Under the robot a disc swings the probe's arm and closes the housing's opening. Datum: spindle axis, z 0 at the housing's underside, mm.

The opening is 92 across. The spindle's 9.95 pilot reaches down to z 1. A gear's underside lies at z 5, and three M3 threads above it, on a 16 mm circle, hold gear and disc. The probe hangs at x −35, and its lead must rise to the hollow spindle. Its arm hinges at x 32, z −6, on two M3 screws with sleeves that butt against your part at y ±7. A coil spring, 5 outside with 0.4 wire, pushes the arm down at x 17.

At zero, a fixed lug 16.8 wide stands at +y, from radius 37 outward, 2.5 above the underside. It must stop the disc at 165° each way. Stall torque is 0.16 N m. Ten a year.

Hub, hinge block, spring seat and stop in one piece ask for printing; in sintered PA12 at ten a year there is nothing to assemble but two threaded inserts, and no tool to pay for.

The disc is 90 mm across and 2 mm thick, which leaves a 1 mm gap round it, flush with the housing. A 25 mm hub rises 5 mm to the gear, and the screw heads are sunk 1 mm.

Below hangs a block 14 mm wide for the arm's hinge, with a 4 mm hole from each side for a threaded insert, since screws would soon strip plain nylon. A small spigot centres the spring.

The stop is a 4 x 4 mm post opposite the lug at zero. It stands 2 mm above the disc and overlaps the lug by 1.5 mm. The lug meets the post's inner edge, with a lever of 39 mm, so at stall the post takes 0.16 N m ÷ 39 mm = 4.1 N.

A window of 23 x 6 mm lets the probe's lead rise into the disc on its way to the middle.

The model, in build123d:

```python
"""Scanner disc."""

import math
from build123d import *

def toward(start, length, angle):
    return start[0] + length * math.cos(math.radians(angle)), start[1] + length * math.sin(math.radians(angle))


CLEAR = {1.6: 1.8, 3: 3.4, 4: 4.5}
INSERT_D = 4
INSERT_HOLE_L = 6.5
SIDES = (-1, 1)
BULGE_Z = (22, 54)
DISC_R = 45
DISC_T = 2
HOME_POST = (40, 4, 2)
GEAR_Z = 27
DISC_BOLTS = 16
DISC_SINK = 1
SPINDLE_PILOT = 10
PROBE_PIVOT = (32, 16)
PROBE_FORK_Y = 7
LUG_R = 5
LEAD_WINDOW = (16, 39, 6)
PROBE_SPRING_X = 17
PROBE_SPRING_D = 5
PROBE_SPRING_WIRE = 0.4
UP, DOWN = (Align.CENTER, Align.CENTER, Align.MIN), (Align.CENTER, Align.CENTER, Align.MAX)


def block(x, y, z, mode=Mode.ADD):
    """A block between two values on each axis."""
    with Locations((sum(x) / 2, sum(y) / 2, sum(z) / 2)):
        Box(abs(x[1] - x[0]), abs(y[1] - y[0]), abs(z[1] - z[0]), mode=mode)


def flank(at, y, turn=0):
    """A place on a flank, with z pointing out of the robot."""
    return Location((at[0], y, at[1]), (90 if y < 0 else -90, 0, turn))


def upended(x, y, z):
    return Location((x, y, z), (180, 0, 0))


def circle_of(d, count, start=0):
    return [toward((0, 0), d / 2, start + k * 360 / count) for k in range(count)]


def spigot(outer, wire, align=UP):
    """Keeps the end of a coil spring in place."""
    Cylinder(outer / 2 - wire - 0.3, 1.5, align=align)


(x, z), under = PROBE_PIVOT, PROBE_PIVOT[1] - BULGE_Z[0]
with BuildPart() as disc:
    Cylinder(DISC_R, DISC_T, align=UP)
    Cylinder(12.5, GEAR_Z - BULGE_Z[0], align=UP)
    with BuildSketch(Plane.XZ):  # the probe's arm hangs on this block
        with Locations((x, under)):
            Circle(LUG_R)
            Rectangle(2 * LUG_R, -under, align=(Align.CENTER, Align.MIN))
    extrude(amount=PROBE_FORK_Y, both=True)
    with Locations(*[flank((x, under), s * PROBE_FORK_Y) for s in SIDES]):
        Cylinder(INSERT_D / 2, INSERT_HOLE_L - 0.5, align=DOWN, mode=Mode.SUBTRACT)
    with Locations((PROBE_SPRING_X, 0, 0)):
        spigot(PROBE_SPRING_D, PROBE_SPRING_WIRE, DOWN)
    r, side, high = HOME_POST
    block((-side / 2, side / 2), (-r - side, -r), (0, DISC_T + high))  # meets the housing's lug when the scanner seeks its zero
    block((-LEAD_WINDOW[1], -LEAD_WINDOW[0]), (-LEAD_WINDOW[2] / 2, LEAD_WINDOW[2] / 2), (0, DISC_T), Mode.SUBTRACT)  # the probe's lead rises into this window
    Hole(SPINDLE_PILOT / 2 + 0.1)
    with Locations(*[upended(*at, 0) for at in circle_of(DISC_BOLTS, 3)]):
        CounterBoreHole(CLEAR[3] / 2, 3.1, DISC_SINK)

result = disc.part
```
